A launch fitting under a target drone's wooden keel is drawn up by two M6 screws from below. I need the piece on top of the keel that they pull against.

Measure from the midpoint between the screws. They stand 24 mm ahead of and behind it, on the keel's centreline, and their tips reach 10.5 mm above the keel's top. Each comes up through a metal peg that fills a 12 mm hole and ends level with the wood. The keel is spruce, 40 mm wide and flat on top. A fuel tank begins 36 mm ahead and a frame stands 34 mm behind.

At launch the fitting tries to tip, which pulls on the two screws with 1.1 kN together. Nobody can reach this place with a spanner once the body is closed. Kerosene and damp are possible. Quantity: 240 a year.

With no access from above, the piece has to be the nut for both screws and must not turn. A single plate with two tapped holes, 48 mm apart, does both. It is bonded to the keel with epoxy before the body is closed, which holds it in place while the screws are started.

It is laser-cut from 10 mm 6061-T6, then drilled and tapped in a jig and anodised. The thickness gives 10 mm of M6 thread in aluminium, and the screws' tips just come through.

The plate is 64 x 18 mm. That length leaves 8 mm beyond each hole's centre and still clears the frame by 2 mm and the tank by 4. It rests on the ends of the two pegs, so the screws clamp metal to metal and do not loosen as the wood shrinks. Where it also bears on spruce it has about 895 mm², so even the whole 1.1 kN presses with only 1.2 MPa. Corners are rounded to 6 mm.

The part in CadQuery (millimetres):

```python
"""Backing plate. The origin is midway between the screws and at half the plate's thickness, 5 mm above the keel's top; X points aft, Z up."""

import cadquery as cq

PEG_X = (-120, -72, -24, 24)
BACKING = (64, 18, 10)

SHOE_HOLES = [(x, 0) for x in PEG_X[2:]]

length, width, thickness = BACKING
plate = (
    cq.Workplane("XY")
    .box(length, width, thickness)
    .edges("|Z")
    .fillet(6)
    .faces(">Z")
    .workplane(origin=(0, 0, 0))
    .pushPoints(SHOE_HOLES)
    .hole(6)
)

result = plate
```
